- Closes the underside of a robot vacuum's half-round bumper, guides it, and works its switches. Moves 3 mm rearward.
- Datum: robot's centre on its underside; angles from dead ahead. The floor is 6 mm below.
- Bumper shell: edge at radius 147.5, height 17.5; screw bosses at radius 142, at 0, ±34.5 and ±69.5°, for 2.2 tapping screws with 4.2 heads.
- Chassis wall: radius 130.2 at the bottom, 130.4 at the top.
- Guide slots: 6.8 wide, heights 15.5 to 17.5, at 134 aside and from 18.7 to 26 ahead.
- Two springs, 4.5 diameter, 8 long as fitted, 30 aside, height 13, from 132.7 to 140.7 ahead; up to 1.3 N each. Chassis blades 2.2 wide push their rear ends.
- Optical forks 68 aside: 5 mm slot, beam 117 ahead at height 20.6, to be cut after about 1.2 mm.
- Sensor housings, 25.4 by 11: radius 129.6 ahead, 131.3 at ±60.5°.
- Side brushes: turn about 85 aside and 74 ahead. Their soft arms sweep out under the rim, whose lip is to stay at height 6 or more above them.
- 100,000 a year; dust and knocks.

Guide pegs, spring pockets and switch flags go into one ABS injection moulding, so no separate brackets add error. The wall is 2 mm thick where it meets the shell.

Pegs of 4 mm run in the 6.8 mm slots. The 1.4 mm left on each side lets the bumper yaw, so a blow on one side moves that side's flag first. The flags are 1.7 mm thick at their feet and, with their draft, stop about 1.3 mm short of the beam at its height.

Each spring lies captive in a pocket 5 mm wide. A 3 mm slot lets the chassis blade come down behind it and take up the load. The inner lip starts at radius 133.4, which leaves 0.1 mm to the chassis at full stroke. Notches 31.6 mm wide carry the lip round the sensor housings. Five cups sink the screw heads above the lower edge, on 2 mm seats.

The part in CadQuery (millimetres):

```python
"""Bumper rim."""

from math import acos, atan2, cos, degrees, hypot, radians, sin
import cadquery as cq

RADIUS = 147.5
SEAM_Z = 17.5
EDGE_Z = 8.5
COVER = 2
DRAFT = 0.6
CLEAR_S = 2.5
HEAD_S = 4.8
BUMPER_END = -4
STROKE = 3
LIP_R, LIP_Z, LIP_T, RIM_Z = 133.5, 3.5, 1.8, 7
NOTCH_X, NOTCH_DEPTHS, NOTCH_LIP_Z, SLIT_X, SLIT_R = 15.8, (8.7, 8, 8), 5.3, 12, 143
RIM_SCREW_R, RIM_AZIMUTHS = 142, (-69.5, -34.5, 0, 34.5, 69.5)
GUIDE_AT = (134, -24)
GUIDE_Z = 15.5
GUIDE_D = 4
PUSH_X = 30
PUSH_Y = -132.7
PUSH_Z = 13
PUSH_LENGTH = 8
PUSH_D = 4.5
BLADE_W, BLADE_Z = 2.2, 9.5
OPTO_AT = (68, -113.5)
OPTO_TIP, OPTO_BEAM, FLAG_GAP = 6, 2.5, 1.2  # fork of the ITR9608 type, whose beam lies behind its tips; at rest a flag stands short of the beam
FLAG_BACK = OPTO_TIP - OPTO_BEAM + FLAG_GAP
DROP_SENSORS = [(0, 129.6, 3), (60.5, 131.3, 0), (-60.5, 131.3, 0)]  # azimuth, radius, set-back
DISH_Z = 6
FAR = 170


def polar(r, angle):
    return r * cos(radians(angle)), r * sin(radians(angle))


def on_rim(body, azimuth, r):
    """Places a body on the rim: x along the rim, -y outward; azimuth 0 is ahead, 90 on the left."""
    return body.translate((0, -r, 0)).rotate((0, 0, 0), (0, 0, 1), azimuth)


def link(a, b, ra, rb, z0, z1):
    """Two circles and the tangents between them, extruded from z0 and narrowing toward z1."""
    line = degrees(atan2(b[1] - a[1], b[0] - a[0]))
    spread = degrees(acos((ra - rb) / hypot(b[0] - a[0], b[1] - a[1])))

    def around(center, r, turn):
        x, y = polar(r, line + turn)
        return center[0] + x, center[1] + y

    near = [around(a, ra, turn) for turn in (spread, 180, -spread)]
    far = [around(b, rb, turn) for turn in (-spread, 0, spread)]
    return (
        cq.Workplane("XY", origin=(0, 0, z0))
        .moveTo(*near[0])
        .threePointArc(near[1], near[2])
        .lineTo(*far[0])
        .threePointArc(far[1], far[2])
        .close()
        .extrude(z1 - z0, taper=DRAFT)
    )


def pad(x0, x1, y0, y1, z0, z1, r=0, draft=DRAFT):
    """A block with corner radius r at z0; draft narrows it toward z1."""
    sketch = cq.Sketch().rect(x1 - x0, y1 - y0)
    if r:
        sketch = sketch.vertices().fillet(r).reset()
    return (
        cq.Workplane("XY", origin=((x0 + x1) / 2, (y0 + y1) / 2, z0))
        .placeSketch(sketch)
        .extrude(z1 - z0, taper=draft)
    )


def turned(*profile):
    """Revolves a profile of corners (radius, z) or (radius, z, fillet radius) about z."""
    points = [corner[:2] for corner in profile]
    sketch = cq.Sketch().polygon([*points, points[0]])
    for x, y, *radius in profile:
        if radius:
            corner = cq.selectors.NearestToPointSelector((x, y, 0))
            sketch = sketch.vertices(corner).fillet(radius[0]).reset()
    return cq.Workplane("XZ").placeSketch(sketch).revolve(360, (0, 0, 0), (0, 1, 0))


def twin(body):
    """A body and its mirror image on the right side."""
    return body.mirror("YZ", union=True)


RIM_SCREWS = [polar(RIM_SCREW_R, azimuth - 90) for azimuth in RIM_AZIMUTHS]


def notch_lip(r, depth):
    """The rim's lip where it goes round a drop sensor at radius r; it gets shallower toward its front."""
    lip = pad(-NOTCH_X - LIP_T, NOTCH_X + LIP_T, -depth - LIP_T, 4, RIM_Z + 1.2, LIP_Z + 0.1, r=2 + LIP_T)
    below = (
        cq.Workplane("YZ")
        .polyline([(-15, 0), (-15, NOTCH_LIP_Z), (-depth, NOTCH_LIP_Z), (r - LIP_R - 0.5, LIP_Z), (r - LIP_R - 0.5, 0)])
        .close()
        .extrude(FAR, both=True)
    )
    inside = cq.Workplane("XY", origin=(0, r, 0)).circle(LIP_R + LIP_T / 2).extrude(12, taper=DRAFT)
    return lip.cut(below).cut(inside)


def make_fittings():
    """Screw cups, guide pegs, spring pockets and flags."""
    (x, y), seat = GUIDE_AT, PUSH_Y - PUSH_LENGTH
    peg = turned(
        (0, RIM_Z),
        (GUIDE_D / 2 + 0.1, RIM_Z),
        (GUIDE_D / 2, GUIDE_Z),
        (GUIDE_D / 2, SEAM_Z + 0.3),
        (GUIDE_D / 2 - 0.6, SEAM_Z + 1),
        (0, SEAM_Z + 1),
    ).translate((x, y, 0))
    fittings = (
        twin(pad(x - 1, x + 12, y - 0.8, y + 0.8, RIM_Z, GUIDE_Z - 0.2))
        .union(twin(pad(x - 0.8, x + 0.8, y - 5, y + 3.5, RIM_Z, GUIDE_Z - 0.2)))
        .union(twin(peg))
        .union(twin(pad(PUSH_X - 3.9, PUSH_X + 3.9, seat - 5, PUSH_Y + 1.8, RIM_Z, GUIDE_Z - 0.2)))
        .union(twin(pad(OPTO_AT[0] - 0.85, OPTO_AT[0] + 0.85, OPTO_AT[1] - 12, OPTO_AT[1] - FLAG_BACK, RIM_Z, SEAM_Z + 5.5)))
    )
    cup = link((0, 0), (0, -3), 3.7, 3, RIM_Z, SEAM_Z)
    for azimuth in RIM_AZIMUTHS:
        fittings = fittings.union(on_rim(cup, azimuth, RIM_SCREW_R))
    return fittings.intersect(
        turned(
            (0, RIM_Z + 0.8),
            (LIP_R + 2, RIM_Z + 0.8),
            (RADIUS - 1.6, EDGE_Z + 0.9, 6),
            (RADIUS - 1, SEAM_Z),
            (RADIUS - 1, 30),
            (0, 30),
        )
    )


def make_bumper_rim():
    seat = PUSH_Y - PUSH_LENGTH
    part = (
        turned(
            (LIP_R, LIP_Z, 0.6),
            (LIP_R + LIP_T, LIP_Z, 0.6),
            (LIP_R + 2.3, RIM_Z),
            (RADIUS - 0.7, EDGE_Z, 7),
            (RADIUS, SEAM_Z),
            (RADIUS - COVER, SEAM_Z),
            (RADIUS - 2.55, EDGE_Z + 1.8, 5),
            (LIP_R - 0.1, RIM_Z + 1.8),
        )
        .cut(pad(-FAR, FAR, BUMPER_END - 0.2, FAR, 0, SEAM_Z + 1))
        .union(make_fittings())
    )
    # each spring is captive in its pocket, until the chassis's blade comes down the slot and lifts it off the rear wall
    pocket = pad(PUSH_X - 2.5, PUSH_X + 2.5, seat - 0.05, PUSH_Y + 0.5, GUIDE_Z, PUSH_Z - PUSH_D / 2 - 0.1)
    slot = pad(PUSH_X - BLADE_W / 2 - 0.4, PUSH_X + BLADE_W / 2 + 0.4, PUSH_Y - STROKE - 0.6, PUSH_Y + 3, GUIDE_Z, BLADE_Z - 0.4)
    part = part.cut(twin(pocket)).cut(twin(slot))
    # the lip runs out round the drop sensors, is slit ahead, and is cut short over the brushes
    for (azimuth, r, _), depth in zip(DROP_SENSORS, NOTCH_DEPTHS):
        notch = pad(-NOTCH_X, NOTCH_X, -depth, 4, 0, 12, r=2)
        part = part.union(on_rim(notch_lip(r, depth), azimuth, r)).cut(on_rim(notch, azimuth, r))
    part = part.cut(twin(pad(SLIT_X - 0.7, SLIT_X + 0.7, -SLIT_R, -LIP_R, 0, 12)))
    dish = pad(-22, 22, -10, 10, 0, DISH_Z, draft=35)
    for azimuth in (50, -50):
        part = part.cut(on_rim(dish, azimuth, LIP_R))
    heads = (
        cq.Workplane("XY", origin=(0, 0, 4))
        .pushPoints(RIM_SCREWS)
        .circle((HEAD_S + 0.2) / 2)
        .extrude(SEAM_Z - COVER - 4, taper=DRAFT)
    )
    bores = (
        cq.Workplane("XY", origin=(0, 0, SEAM_Z - COVER))
        .pushPoints(RIM_SCREWS)
        .circle(CLEAR_S / 2)
        .extrude(COVER)
    )
    return part.cut(heads).cut(bores)


result = make_bumper_rim()
```
